At both ends of a robot's shoulder travel, a hardened Ø8 bolt must be brought to rest from full speed: 116 J, once, at no more than 25 kN. Design the piece that it hits, as a spare that is quickly changed. It lies in a pocket 10 mm wide and 6 mm deep in the base's top, with a solid wall behind it. The pocket runs across the bolt's path, from 14 mm outside the path's centre to 20 mm inside, with ends of 5 mm radius, and has an M3 thread 15 mm inside, 4.75 mm from the wall. The bolt reaches 8 mm below the base's top, in a track 10 mm wide and 8.5 mm deep that runs on through the pocket's floor to the wall. A urethane pad, 10 × 5 × 1.5 mm, must sit in front for light bumps. Nothing may stand above the pocket. Yearly need: 3,000.

The energy goes into crushing soft metal. In 6 mm 5052-H32 plate the bolt meets an 8 × 6 mm area; at an assumed 400 MPa of confined crushing that is 19 kN, below the limit. The bolt's round front bears over its full width only once it is 4 mm deep, so stopping 116 J takes 6.9 mm. I leave 7.5 mm between struck face and back wall, 0.6 mm more. The crushing pressure is an estimate, and a drop test must settle it: below about 365 MPa the bolt would reach the wall.

The block is 9.5 mm wide to drop into the 10 mm pocket. A notch 12 mm long and 2 mm deep shelters the pad and lets the bolt in between its shoulders. One end is rounded about the screw, well away from the crushed zone, so the screw can still be undone after a crash.

Left and right are mirror images, so I countersink the Ø3.4 hole from both sides and turn the block over. One spare fits both places. The outline is laser-cut, then drilled, tumbled and anodised.

The part in FreeCAD (millimetres):

```python
"""Crush block. Countersunk on both sides, so that it serves left and right.

The origin is the middle of the struck face, on the centre of the bolt's path and at half the pocket's depth.
x runs the way the bolt strikes, and y outward.
"""

import FreeCAD as App
import Part
from FreeCAD import Vector

CLEAR = {3: 3.4, 4: 4.5, 5: 5.5, 6: 6.6, 8: 9}

CRUSH_L = 7.5
CRUSH_T = 6
CRUSH_W = 9.5
CRUSH_OUT = 9
CRUSH_SCREW = 15
CRUSH_NOTCH, SINK_D = 12, 6.72  # for the pad; countersink for ISO 10642 M3
CRUSH_SCREW_AT = Vector(CRUSH_L - CRUSH_W / 2, -CRUSH_SCREW, -CRUSH_T / 2)

back = CRUSH_L - CRUSH_W
bottom = -CRUSH_T / 2
points = [
    Vector(CRUSH_L, -CRUSH_SCREW, bottom),
    Vector(CRUSH_L, CRUSH_OUT, bottom),
    Vector(back, CRUSH_OUT, bottom),
    Vector(back, CRUSH_NOTCH / 2, bottom),
    Vector(0, CRUSH_NOTCH / 2, bottom),
    Vector(0, -CRUSH_NOTCH / 2, bottom),
    Vector(back, -CRUSH_NOTCH / 2, bottom),
    Vector(back, -CRUSH_SCREW, bottom),
]
end = Part.Arc(points[-1], CRUSH_SCREW_AT - Vector(0, CRUSH_W / 2, 0), points[0]).toShape()
outline = Part.Wire(Part.makePolygon(points).Edges + [end])
part = Part.Face(outline).extrude(Vector(0, 0, CRUSH_T))

part = part.cut(Part.makeCylinder(CLEAR[3] / 2, CRUSH_T, CRUSH_SCREW_AT))

sunk = (SINK_D - CLEAR[3]) / 2
rims = [e for e in part.Edges if isinstance(e.Curve, Part.Circle) and e.Curve.Radius < SINK_D / 2]
part = part.makeChamfer(sunk, rims)

result = part
Part.show(result)
```
